A spur gear is wanted for the side of a robot's hand; 200 a year. It sits on a 20 mm shaft against a collar, whose face is zero; plus is outwards, in mm.

Its mate has module 2 and 52 teeth, runs 124 away and has its teeth from 1 to 15. The key is 6 x 14 and needs 2.8 in the hub. The room has a radius of 76 round the shaft. A cover closes it at 18.

Behind the gear, a bearing sleeve is held by four M6 socket screws on a 76 circle. Their heads are 10 across and end at -1. Shaft, gear and sleeve are pressed together on the bench and must go in and out as one unit, so these screws have to be turned with the gear in place. It must also be possible to pull the gear off. Peak torque is 48 N m at 2,230 rpm, in grease.

A distance of 124 at module 2 means 124 teeth in the pair, so this gear has 72. Its tips reach a radius of 74, 2 mm inside the room. Tooth load is 48 / 0.072 = 670 N, light for a 14 mm face in case-hardened 16MnCr5. The blank is turned, then hobbed and hardened, and the bore is ground last.

The web is where the thinking lies. Four 11 mm holes on the 76 circle let the screws pass, heads and all. The shaft can be turned until they line up, so their angle to the key is free. Two M8 threads for a puller sit on the same circle, midway between holes.

The 40 mm hub stands 1 mm proud of the teeth on each side. It meets the collar, keeps the teeth 2 mm off the screw heads, and ends 2 mm under the cover.

CAD program (CadQuery, mm):

```python
"""Large cross gear. Its z points outwards, and the collar's face lies at z = 82, not at zero."""

import math
import cadquery as cq

KEYS = {6: (14, 3.5, 2.8)}  # DIN 6885 A by width: length, depth in the shaft, depth in the hub
HUB_FIT = 0.02  # the gear's bore is ground this much under the shaft's nominal 20, P7, for a press fit
LEAD_IN = 0.5
BACKLASH = 0.12
SHAFT_D = 20
KEY_WIDTH = 6
MODULE = 2
TEETH = 72
CROSS_GEAR_Z = (83, 97)
CROSS_HUB_Z = (82, 98)
HUB_D = 40
SLEEVE_CIRCLE = 76
CROSS_WAY_D = 11
PULLER_THREAD = 8
SHAFT_TURN = -62.5  # the first cross shaft's turn, at which its bevel gears mesh


def polar(radius, angle):
    return radius * math.cos(math.radians(angle)), radius * math.sin(math.radians(angle))


def tip_d(module, teeth):
    return module * (teeth + 2)


def tooth_gap(module, teeth, backlash, z0, z1):
    """The gap between two involute teeth, 20 degrees; it lies on +x."""
    pitch, root, tip = module * teeth / 2, module * (teeth - 2.5) / 2, tip_d(module, teeth) / 2
    base = pitch * math.cos(math.radians(20))

    def involute(r):
        a = math.acos(min(1, base / r))
        return math.degrees(math.tan(a) - a)

    def half(r):
        return math.degrees((math.pi * module / 2 + backlash) / 2 / pitch) - involute(pitch) + involute(r)

    low, high = [[polar(r, way * half(r)) for r in (root, pitch, tip + 0.1)] for way in (-1, 1)]
    return (
        cq.Workplane("XY", origin=(0, 0, z0))
        .moveTo(*low[0])
        .threePointArc(low[1], low[2])
        .lineTo(tip + 1, 0)
        .lineTo(*high[2])
        .threePointArc(high[1], high[0])
        .close()
        .extrude(z1 - z0)
    )


face_width = CROSS_GEAR_Z[1] - CROSS_GEAR_Z[0]
hub_length = CROSS_HUB_Z[1] - CROSS_HUB_Z[0]
gear_plane = cq.Workplane("XY", origin=(0, 0, CROSS_GEAR_Z[0]))
hub_plane = cq.Workplane("XY", origin=(0, 0, CROSS_HUB_Z[0]))

# Turned blank
hub = hub_plane.circle(HUB_D / 2).extrude(hub_length)
bore = hub_plane.circle((SHAFT_D - HUB_FIT) / 2).extrude(hub_length)
blank = (
    gear_plane.circle(tip_d(MODULE, TEETH) / 2)
    .extrude(face_width)
    .edges("%CIRCLE")
    .chamfer(LEAD_IN)
    .union(hub)
    .cut(bore)
    .edges(cq.selectors.RadiusNthSelector(0))
    .chamfer(LEAD_IN)
)

# Puller threads and ways through the web
start = 45 - SHAFT_TURN
pullers = gear_plane.polarArray(SLEEVE_CIRCLE / 2, start + 45, 360, 2).circle(PULLER_THREAD / 2).extrude(face_width)
ways = gear_plane.polarArray(SLEEVE_CIRCLE / 2, start, 360, 4).circle(CROSS_WAY_D / 2).extrude(face_width)

# A broached keyway in the hub, on its +x side
keyway = hub_plane.box(
    SHAFT_D / 2 + KEYS[KEY_WIDTH][2], KEY_WIDTH, hub_length, centered=(False, True, False)
)

# Teeth; the first stands on +x
gap = tooth_gap(MODULE, TEETH, BACKLASH, CROSS_GEAR_Z[0] - 0.5, CROSS_GEAR_Z[1] + 0.5).val()
gaps = cq.Workplane("XY").polarArray(0, 180 / TEETH, 360, TEETH).eachpoint(lambda loc: gap.moved(loc))

result = blank.cut(pullers).cut(ways).cut(keyway).cut(gaps)
```
